On a tracked robot, small rollers hold up the returning run of each rubber track. This part holds one roller's axle above the hull's side rail. Datum: roller axis, at the rail's outer face.

- The rail's top edge is 42 mm below the axis. It has two M8 threads 70 mm below the axis, 14 mm to each side.
- The axle has a 22 mm seat and a 28 mm head, 2.5 mm thick, which lies behind the rail's outer plane.
- The roller's inner face is 56 mm outward, and its middle 88 mm.
- Load: 450 N down at the roller's middle, when the robot pulls hardest in reverse.
- Mud, grit and water.
- 480 a year.

The roller overhangs, so the plate is bent sideways rather than simply pressed down. With 8 mm of S355 the lever to its middle plane is 84 mm, and 450 N gives 38 N m. The weakest section runs through the two screw holes, where 36 mm of width are left: 36 × 8² / 6 = 384 mm³, so it sees 98 MPa, well below yield.

The part is a flat laser-cut blank. The foot widens to 54 mm for two 9 mm holes, 28 mm apart, and reaches 16 mm below them. The corners are rounded by 8 mm.

Only the axle's seat needs accuracy, so it alone is reamed, to 22 mm. The axle goes in from behind until its head lies flat against the plate, which squares it. It is clamped so while it is welded on both faces, because the welds pull as they shrink. Bracket and axle are then powder-coated together, with the bearing seats masked.

The model, in CadQuery:

```python
"""Roller bracket."""

import cadquery as cq

CLEAR = {3: 3.4, 4: 4.5, 5: 5.5, 6: 6.6, 8: 9, 10: 11, 12: 13}
BRACKET_T = 8
AXLE_SEAT = 22
ROLLER_SCREWS = [(-14, -70), (14, -70)]

outline = [(-27, -86), (27, -86), (27, -54), (22, -44), (22, 22), (-22, 22), (-22, -44), (-27, -54)]

result = (
    cq.Workplane("XY")
    .polyline(outline)
    .close()
    .extrude(BRACKET_T)
    .edges("|Z")
    .fillet(8)
    .faces(">Z")
    .workplane(origin=(0, 0, 0))
    .pushPoints([(0, 0)])
    .hole(AXLE_SEAT)
    .pushPoints(ROLLER_SCREWS)
    .hole(CLEAR[8])
)
```
